Between a bought swivel castor and the two vertical posts that guide it on a pallet truck, a carrier is needed that joins them rigidly; 300 a year. From the carrier's centre, the posts stand 30 mm to each side on one line, with ends of 24.06 mm that are to be held by interference, and round each post a spring of 54 mm outside diameter stands on the carrier's top. The castor's 100 × 85 mm plate lies below with its long side along the posts' line, held by four M8 × 30 screws from underneath at 80 × 60 mm, through 5 mm of plate and up to 12 mm of loose shims, and it brings up to 4.9 kN at a wheel that trails 38 mm from the centre.

A flat plate does all of this, so I laser-cut it from 15 mm S355. With every shim in place the screws still reach 13 mm into the carrier, 1.6 times their diameter, so the threads can be cut straight into it and no nuts are needed under the springs. The screw holes are drilled to 6.8 mm for these threads; at 8 mm they would be too wide to be tapped M8. As shims come out, though, the same screws come through the top: with none left, their tips would stand 10 mm above it and only 0.6 mm from the springs, which could rub on them. They must then be changed for M8 × 25 with 9 or 6 mm of shims, and for M8 × 20 with 3 mm or none; these still reach at least 11 mm into the carrier and never stand above it.

The outline is 110 × 130 mm with 12 mm corners. The two springs span 114 mm, which leaves 8 mm beyond each, and the castor's plate is backed all round.

The post holes are reamed to 24 mm, because a laser-cut edge isn't true enough for a press fit with 0.06 mm of interference. Both mouths have 0.5 mm chamfers to start the posts. If the trailing wheel's whole moment, 4.9 kN × 38 mm = 186 Nm, crossed the section through both post holes, it would cause 61 MPa.

CAD program (FreeCAD, mm):

```python
"""Castor carrier."""

import FreeCAD as App
import Part
from FreeCAD import Vector

SIDES = (-1, 1)  # to either side of the centre
UP = Vector(0, 0, 1)
DOWN = Vector(0, 0, -1)
LEAD_IN = 0.5


def grid(half_u, half_v, centre=(0, 0)):
    return [(centre[0] + i * half_u, centre[1] + j * half_v) for i in SIDES for j in SIDES]


def holes(d, centres, t):
    return [Part.makeCylinder(d / 2, t, Vector(x, y, 0)) for x, y in centres]


def lead_in(d, mouth, way):
    """Chamfers the mouth of a hole."""
    return Part.makeCone(d / 2 + LEAD_IN, d / 2, LEAD_IN, mouth, way)


def lead_ins(d, centres, t):
    """Chamfers both mouths of holes through a plate."""
    cones = []
    for x, y in centres:
        cones.append(lead_in(d, Vector(x, y, 0), UP))
        cones.append(lead_in(d, Vector(x, y, t), DOWN))
    return cones


CASTOR_POST_Y = 30
CASTOR_SCREWS = grid(40, 30)
SCREW_CORE = 6.8  # drilled, then tapped M8 right through
CARRIER_T = 15
CASTOR_PILOT = 24

posts = [(0, s * CASTOR_POST_Y) for s in SIDES]
carrier = Part.makeBox(110, 130, CARRIER_T, Vector(-55, -65, 0))
corners = [e for e in carrier.Edges if e.BoundBox.ZLength > CARRIER_T / 2]
carrier = carrier.makeFillet(12, corners)
carrier = carrier.cut(holes(SCREW_CORE, [(v, u) for u, v in CASTOR_SCREWS], CARRIER_T))
carrier = carrier.cut(holes(CASTOR_PILOT, posts, CARRIER_T))
carrier = carrier.cut(lead_ins(CASTOR_PILOT, posts, CARRIER_T))

result = carrier
Part.show(result)
```
